- Forearm half of a child's wrist-powered hand; it carries the wrist hinge and the anchor of the grip cords. 50 a year, each scaled to its wearer.
- Datum: wrist axis; x up the forearm, z out of its back.
- Arm: 38 mm wide at the wrist, 45 at x = 75; its back lies at z = 11 under 3 mm of padding.
- Hinge: two pins on the axis, shank 6, flats 5 apart above and below. Their heads, 8 across and 1.8 long, lie flush 20.6 from the middle and must not turn. The palm's ears begin at 25.
- Cord box: x = 28 to 57.6, pushed on from the rear. Its dovetail groove is 9.4 wide at the mouth and 11.8 at the top, which is at z = 19.6. Its underside is hollowed to z = 18 in the middle. Three cord pins reach out of its front as far as x = 18.5, with their undersides at z = 20.8.
- Two 20 mm straps, at x = 31 and 61.
- Loads: 170 N on the box toward the hand; 85 N on each pin toward the elbow.
- May cover 90 mm of forearm. Sweat and rain.

Every arm differs, so a mould is out, and forming a flat print would need a former for each size. The gauntlet is printed in PLA in its final curve, solid, standing on its hems. The beads then run along the ears, over and under the pin holes.

The wall is 2.4 mm, 3.2 along the back under the box and 4.4 round the strap slots, which are 23 × 2.8 for 20 mm tape. Each ear is 4 mm thick and fills the space up to 0.4 mm from the palm's. Its root runs back into the side as far as x = 34, so that the 85 N does not end at a sharp step.

The box's 170 N pushes toward the hand, so the dovetail ends there in a head 18 mm wide and 3 high. Behind the box only a light catch is needed: a spring tongue 1.6 mm thick with a 0.9 mm barb. The shell ends at 78 mm.

The part in FreeCAD (millimetres):

```python
"""Gauntlet."""

import math
import FreeCAD as App
import Part
from FreeCAD import Vector

KNUCKLE_Z = 6
PLAY = 0.3                   # behind the catch's barb, and the height of the dovetail's upright edges
PUSH_PLAY = 0.2              # on a wrist pin's diameter in the gauntlet, so that it stands square
GAP = 0.4                    # round a part that swings
LEAD_IN = 0.3                # chamfer at the mouth of a bore
FAR = 100                    # through all
EAR_IN = 25
NOSE_R = KNUCKLE_Z           # half the depth of the cut that frees the spring tongue
STEM_SHANK, STEM_UNDER, STEM_OVER, STEM_HEAD_D, STEM_HEAD_L = 6, 2.5, 2.5, 8, 1.8
GAUNTLET_FRONT, GAUNTLET_LENGTH = 2, 78
SIDE_DEPTH = 14                                  # of the lofts, before the hem is cut
GAUNTLET_WALL, SPINE_WALL, PAD_WALL = 2.4, 3.2, 4.4
BEAD_W, BEAD_H = 2.6, 0.4                        # raised rim along the rear edge
CROWN_Z, CROWN_R, CROWN_ANGLE = 14.2, 31, 25     # the inside of the back
SHOULDER_R = (5.8, 23.5)                         # at the axis and at the rear edge
LEAN = 15                                        # of the sides
HEM_Z, HEM_CORNER, CUFF_EASE = -7.2, 4, 0.7
OPENING_X, OPENING_RAKE, OPENING_CORNER = 6.4, 20, 5
CUFF_EAR_R, CUFF_EAR_T, CUFF_EAR_EDGE = -HEM_Z, 4, 0.5
EAR_ROOT, EAR_ROOT_WRAP = [(14, 3.8), (22, 3.4), (34, 2)], 22
CUFF_EAR_OUT = EAR_IN - GAP
CUFF_EAR_IN = CUFF_EAR_OUT - CUFF_EAR_T
PAD_FRONT, PAD_UP, PAD_EDGE = 16, 5.6, 1.2
STRAP_X = (31, 61)
STRAP_SLOT = (23, 2.8)                           # round-ended, for 20 mm tape
SPINE_Z = CROWN_Z + SPINE_WALL
RAIL_NECK, RAIL_W, RAIL_H = 9, 11.4, 2           # dovetail under the box
RAIL_TAIL = 6.5
HEAD_LENGTH, HEAD_W, HEAD_H = 7.5, 18, 3         # the rail's head lies under the three pins and takes the cords' pull
HEAD_CORNER, HEAD_ROOT = 5, 0.4                  # in plan, and the bevel round the root of its stop face
RAMP_H, RAMP_TOP = 0.9, 6.6
CATCH_LENGTH, CATCH_W, CATCH_T, CATCH_BARB, CATCH_SLIT = 22, 4.4, 1.6, 0.9, 0.6   # spring tongue behind the box
CATCH_LEAD, CATCH_LAND = 3, 0.3                  # its ramp and its crest
BOX_FRONT = 28
BOX_LENGTH = 29.6
BOX_REAR = BOX_FRONT + BOX_LENGTH
STRAP_W, STRAP_T = 20, 1


def sin(degrees):
    return math.sin(math.radians(degrees))


def cos(degrees):
    return math.cos(math.radians(degrees))


# each turns +z outward along y, and +y up
WRIST_PINS_AT = [
    App.Placement(Vector(0, side * CUFF_EAR_IN, 0),
                  App.Rotation(Vector(0, 0, 1), side * 90) * App.Rotation(Vector(1, 1, 1), 120))
    for side in (1, -1)
]


def arc(start, middle, end):
    return Part.Arc(start, middle, end).toShape()


def polygon_face(points):
    return Part.Face(Part.makePolygon(points + points[:1]))


def rounded_box(length, width, height, radius, corner):
    """A box whose four edges along z are rounded."""
    box = Part.makeBox(length, width, height, corner)
    return box.makeFillet(radius, [e for e in box.Edges if e.BoundBox.ZLength > height / 2])


def funnel(d, z):
    """The lead-in of a hole that runs along +z from height z."""
    return Part.makeCone(d / 2 + 2 * LEAD_IN, d / 2 - LEAD_IN, 3 * LEAD_IN, Vector(0, 0, z - LEAD_IN))


def flatted(d, z, play=0):
    """A circle between the stem's two flats, all with so much play."""
    r, centre, up = (d + play) / 2, Vector(0, 0, z), Vector(0, 0, 1)
    low, high = [math.degrees(math.asin((flat + play / 2) / r)) for flat in (STEM_UNDER, STEM_OVER)]
    right = Part.makeCircle(r, centre, up, -low, high)
    left = Part.makeCircle(r, centre, up, 180 - high, 180 + low)
    over = Part.LineSegment(right.valueAt(right.LastParameter), left.valueAt(left.FirstParameter)).toShape()
    under = Part.LineSegment(left.valueAt(left.LastParameter), right.valueAt(right.FirstParameter)).toShape()
    return Part.Wire([right, over, left, under])


def pin_bore(length, play=PLAY):
    """A pin's bore along +z, with the pocket whose flats keep its head from turning, and a lead-in to each."""
    wide = play + 2 * LEAD_IN
    rows = ((-2, wide), (0, wide), (LEAD_IN, play), (STEM_HEAD_L, play))
    pocket = Part.makeLoft([flatted(STEM_HEAD_D, z, more) for z, more in rows], True, True)
    shank = Part.makeCylinder((STEM_SHANK + play) / 2, length - STEM_HEAD_L, Vector(0, 0, STEM_HEAD_L))
    shank = shank.fuse(funnel(STEM_SHANK + play, STEM_HEAD_L))
    flats = Part.Face(flatted(STEM_HEAD_D, STEM_HEAD_L, play)).extrude(Vector(0, 0, length))
    return pocket.fuse(shank.common(flats)).removeSplitter()


def shoulder_r(x):
    return SHOULDER_R[0] + (SHOULDER_R[1] - SHOULDER_R[0]) * x / GAUNTLET_LENGTH


def cuff_point(x, out, angle):
    """The point on the gauntlet's back or shoulder where it slopes by angle, so far outside its inner face."""
    r = shoulder_r(x) if angle > CROWN_ANGLE else CROWN_R
    centre = Vector(x, 0, CROWN_Z - CROWN_R) + Vector(0, sin(CROWN_ANGLE), cos(CROWN_ANGLE)) * (CROWN_R - r)
    return centre + Vector(0, sin(angle), cos(angle)) * (r + out)


def side_point(x, out, down):
    """The point on the gauntlet's flat side, so far down from the strap slots and outside its inner face."""
    top, slope = cuff_point(x, 0, 90 - LEAN), Vector(0, sin(LEAN), -cos(LEAN))
    return top + slope * (top.z / cos(LEAN) + down) + Vector(0, cos(LEAN), sin(LEAN)) * out


def beside(x, out, z):
    """The point on the gauntlet's flat side at height z, so far outside its inner face."""
    return side_point(x, out, (out * sin(LEAN) - z) / cos(LEAN))


def flip(point):
    return Vector(point.x, -point.y, point.z)


def cuff_body(*rows):
    """All that lies within the gauntlet; each row is x and how far the body lies outside the inner face there."""
    wires = []
    for x, out in rows:
        crown, shoulder, hem = cuff_point(x, out, CROWN_ANGLE), cuff_point(x, out, 90 - LEAN), side_point(x, out, SIDE_DEPTH - out)
        middle = cuff_point(x, out, (CROWN_ANGLE + 90 - LEAN) / 2)
        wires.append(Part.Wire(
            [arc(flip(crown), cuff_point(x, out, 0), crown), arc(crown, middle, shoulder)]
            + Part.makePolygon([shoulder, hem, flip(hem), flip(shoulder)]).Edges
            + [arc(flip(shoulder), flip(middle), flip(crown))]))
    return Part.makeLoft(wires, True, True)


def spine(*rows):
    """The thicker band along the back; each row is x and its thickness there."""
    wires = []
    for x, out in rows:
        edge, foot = cuff_point(x, out, CROWN_ANGLE), cuff_point(x, 1, CROWN_ANGLE) + Vector(0, 1, -0.5)
        wires.append(Part.Wire(
            [arc(flip(edge), Vector(x, 0, CROWN_Z + out), edge)]
            + Part.makePolygon([edge, foot, flip(foot), flip(edge)]).Edges))
    return Part.makeLoft(wires, True, True)


def side_plane(out):
    """The little-finger side of the gauntlet: x along the strap slots, y up the side, z outward."""
    a, b, c = [flip(side_point(x, out, down)) for x, down in ((0, 0), (GAUNTLET_LENGTH, 0), (0, -1))]
    along, up = b - a, c - a
    return App.Placement(a, App.Rotation(along, up, along.cross(up), "XZY"))


def dovetail(x, out=0):
    """The corners of the rail's profile at x, with its sides and top moved out by so much."""
    foot, flare = SPINE_Z - 1, (RAIL_W - RAIL_NECK) / 2
    drop = out * math.tan(math.atan2(flare, RAIL_H - 2 * PLAY) / 2)
    half = ((0, foot), (0, SPINE_Z + PLAY - drop), (flare, SPINE_Z + RAIL_H - PLAY - drop), (flare, SPINE_Z + RAIL_H + out))
    return [Vector(x, s * (RAIL_NECK / 2 + w + out), z) for s in (1, -1) for w, z in half[::s]]


def head_root():
    """The bevels between the head's stop face and the rail and spine; they reach a little into all three."""
    sunk = HEAD_ROOT / 4
    start, end = BOX_FRONT - sunk, BOX_FRONT + HEAD_ROOT + sunk
    near, far = dovetail(start, HEAD_ROOT + sunk), dovetail(end, -sunk)
    sides = [[near[i - 1], near[i], far[i], far[i - 1]] for i in range(len(near))]
    round_rail = Part.makeSolid(Part.makeShell([polygon_face(points) for points in [near, far] + sides]))

    r = CROWN_R + SPINE_WALL
    along_spine = Part.makeCone(r - sunk, r + HEAD_ROOT + sunk, end - start,
                                Vector(end, 0, CROWN_Z - CROWN_R), Vector(-1, 0, 0))
    along_spine = along_spine.common(Part.makeBox(
        end - start + 2, HEAD_W, HEAD_H + SPINE_WALL / 2,
        Vector(start - 1, -HEAD_W / 2, SPINE_Z - SPINE_WALL / 2)))
    return round_rail, along_spine


def strap_pad():
    pad = rounded_box(GAUNTLET_LENGTH + PAD_EDGE - PAD_FRONT, FAR / 4, 2 * PAD_WALL, HEM_CORNER,
                      Vector(PAD_FRONT, PAD_UP - FAR / 4, -2 * PAD_WALL))
    pad = pad.makeFillet(PAD_EDGE, [e for e in pad.Edges if e.BoundBox.ZMin > -0.1])
    return Part.makeCompound([pad.transformed(side_plane(PAD_WALL).toMatrix())])


def cuff_ear():
    """A round ear, and the root that carries its load into the side."""
    start, r, y = CUFF_EAR_R - 1, CUFF_EAR_R, CUFF_EAR_OUT
    corner = Vector(start, CUFF_EAR_OUT - CUFF_EAR_EDGE, CUFF_EAR_R - CUFF_EAR_EDGE)
    rows = [(Vector(start, CUFF_EAR_OUT, HEM_Z - 1),
             [corner + Vector(0, sin(a), cos(a)) * CUFF_EAR_EDGE for a in (90, 45, 0)],
             Vector(start, CUFF_EAR_IN - CUFF_EAR_T, CUFF_EAR_R))]
    rows += [(beside(x, wall, HEM_Z - 1),
              [cuff_point(x, wall, 90 - LEAN - f * EAR_ROOT_WRAP) for f in (0, 0.5, 1)],
              cuff_point(x, GAUNTLET_WALL - GAP, CROWN_ANGLE)) for x, wall in EAR_ROOT]

    outline = Part.Wire(
        [arc(Vector(0, y, -r), Vector(-r, y, 0), Vector(0, y, r))]
        + Part.makePolygon([Vector(0, y, r), Vector(start, y, r), Vector(start, y, -r), Vector(0, y, -r)]).Edges)
    ear = Part.Face(outline).extrude(Vector(0, -2 * CUFF_EAR_T, 0))
    ear = ear.makeFillet(CUFF_EAR_EDGE, [e for e in ear.Edges if e.BoundBox.YMin > y - 0.1 and e.CenterOfMass.x < start - 0.1])

    wires = []
    for hem, shoulder, top in rows:
        bend = arc(*shoulder)
        end = shoulder[2]
        curve = Part.BezierCurve()
        curve.setPoles([end, end + bend.tangentAt(bend.LastParameter) * ((top - end).Length / 3), top])
        wires.append(Part.Wire(
            Part.makePolygon([top, Vector(top.x, top.y, hem.z), hem, shoulder[0]]).Edges
            + [bend, curve.toShape()]))
    root = Part.makeLoft(wires, True, False, False, 8)
    return ear.fuse(root).removeSplitter()


def strap_slot(x):
    """A round-ended slot through the little-finger side."""
    y, r = -CUFF_EAR_IN / 2, STRAP_SLOT[1] / 2
    a, b = x - STRAP_SLOT[0] / 2 + r, x + STRAP_SLOT[0] / 2 - r
    outline = Part.Wire([
        Part.LineSegment(Vector(a, y, r), Vector(b, y, r)).toShape(),
        arc(Vector(b, y, r), Vector(b + r, y, 0), Vector(b, y, -r)),
        Part.LineSegment(Vector(b, y, -r), Vector(a, y, -r)).toShape(),
        arc(Vector(a, y, -r), Vector(a - r, y, 0), Vector(a, y, r)),
    ])
    return Part.Face(outline).extrude(Vector(0, -FAR, 0))


def make_gauntlet():
    catch_end, bead = BOX_REAR + CATCH_LEAD, GAUNTLET_LENGTH - BEAD_W
    origin, across = Vector(0, 0, 0), Vector(0, 1, 0)

    # shell and spine, each with the raised rim at its rear edge
    shell, band = [
        shape((GAUNTLET_FRONT, wall), (bead - BEAD_H, wall), (bead, wall + BEAD_H), (GAUNTLET_LENGTH, wall + BEAD_H))
        for shape, wall in ((cuff_body, GAUNTLET_WALL), (spine, SPINE_WALL))
    ]
    cuff = shell.fuse(band)
    for part in (strap_pad(), cuff_ear()):
        cuff = cuff.fuse(part)
        cuff = cuff.fuse(part.mirror(origin, across))
    cuff = cuff.removeSplitter()

    # front opening
    opening = rounded_box(FAR, 2 * CUFF_EAR_IN, FAR, OPENING_CORNER, Vector(-FAR, -CUFF_EAR_IN, -FAR / 2))
    raked = App.Placement(Vector(OPENING_X, 0, 0), App.Rotation(across, OPENING_RAKE))
    cuff = cuff.cut(opening.transformed(raked.toMatrix()))
    inside = cuff_body((-1, 0), (GAUNTLET_LENGTH + 1, 0))
    cuff = cuff.cut(inside)

    # both edges are eased where they meet the forearm
    front = [e for e in cuff.Edges
             if e.CenterOfMass.x < PAD_FRONT and e.CenterOfMass.z > CUFF_EAR_R + 2
             and all(inside.isInside(v.Point, 0.01, True) for v in e.Vertexes)]
    cuff = cuff.makeChamfer(CUFF_EASE, front)
    cuff = cuff.cut(cuff_body((GAUNTLET_LENGTH - 3 * CUFF_EASE, -CUFF_EASE / 2), (GAUNTLET_LENGTH + CUFF_EASE, 1.5 * CUFF_EASE)))

    # hem and rear edge
    bounds = rounded_box(2 * FAR, FAR, 2 * FAR, HEM_CORNER, Vector(GAUNTLET_LENGTH - 2 * FAR, HEM_Z, -FAR))
    upright = App.Placement(origin, App.Rotation(Vector(1, 0, 0), 90))
    cuff = cuff.common(bounds.transformed(upright.toMatrix()))

    # strap slots; under each, the pad is sunk for the strap
    for x in STRAP_X:
        sunk = Part.makeBox(STRAP_W + 1, -2 * HEM_Z, PAD_WALL,
                            Vector(x - (STRAP_W + 1) / 2, -STRAP_SLOT[1] / 2 + 2 * HEM_Z, 0))
        slot = strap_slot(x).fuse(sunk.transformed(side_plane(PAD_WALL - STRAP_T).toMatrix()))
        cuff = cuff.cut(slot)
        cuff = cuff.cut(slot.mirror(origin, across))

    # dovetail, with the head that takes the cords' pull
    rail = polygon_face(dovetail(BOX_FRONT)).extrude(Vector(BOX_LENGTH + RAIL_TAIL, 0, 0))
    # its round tail leads the box on
    rail_w = RAIL_W + 2 * GAP
    rail = rail.common(rounded_box(FAR, rail_w, FAR, RAIL_NECK / 2, Vector(BOX_REAR + RAIL_TAIL - FAR, -rail_w / 2, 0)))
    head_depth = HEAD_H + SPINE_WALL / 2
    head_corner = Vector(BOX_FRONT - HEAD_LENGTH, -HEAD_W / 2, SPINE_Z + HEAD_H - head_depth)
    head = rounded_box(2 * HEAD_LENGTH, HEAD_W, head_depth, HEAD_CORNER, head_corner)
    head = head.common(Part.makeBox(HEAD_LENGTH, HEAD_W, head_depth, head_corner))
    for part in (rail, head, *head_root()):
        cuff = cuff.fuse(part)
    cuff = cuff.removeSplitter()

    # the low guide along which the box is pushed on
    wires = []
    for z, width in ((SPINE_Z - GAP, RAIL_NECK), (SPINE_Z + RAMP_H, RAMP_TOP)):
        end = GAUNTLET_LENGTH - (RAIL_NECK - width)
        wires.append(Part.makePolygon([
            Vector(catch_end, -width / 2, z), Vector(end, -width / 2, z),
            Vector(end, width / 2, z), Vector(catch_end, width / 2, z), Vector(catch_end, -width / 2, z)]))
    cuff = cuff.fuse(Part.makeLoft(wires, True, True)).removeSplitter()

    # spring tongue, whose barb rises behind the box
    slit_w = CATCH_W + 2 * CATCH_SLIT
    cuff = cuff.cut(Part.makeBox(CATCH_LENGTH + CATCH_SLIT, slit_w, 2 * NOSE_R,
                                 Vector(catch_end - CATCH_LENGTH, -slit_w / 2, SPINE_Z + RAIL_H - 2 * NOSE_R)))
    top, root, barb = SPINE_Z + RAIL_H, catch_end - CATCH_LENGTH - 1, BOX_REAR + PLAY
    tongue = polygon_face([Vector(x, -CATCH_W / 2, z) for x, z in (
        (root, top), (root, top - CATCH_T), (catch_end, top - CATCH_T), (catch_end, top),
        (barb + CATCH_LAND, top + CATCH_BARB), (barb, top + CATCH_BARB), (barb, top))])
    cuff = cuff.fuse(tongue.extrude(Vector(0, CATCH_W, 0))).removeSplitter()

    bore = pin_bore(2 * CUFF_EAR_T, PUSH_PLAY)
    for place in WRIST_PINS_AT:
        cuff = cuff.cut(bore.transformed(place.toMatrix()))
    return cuff


result = make_gauntlet()
Part.show(result)
```
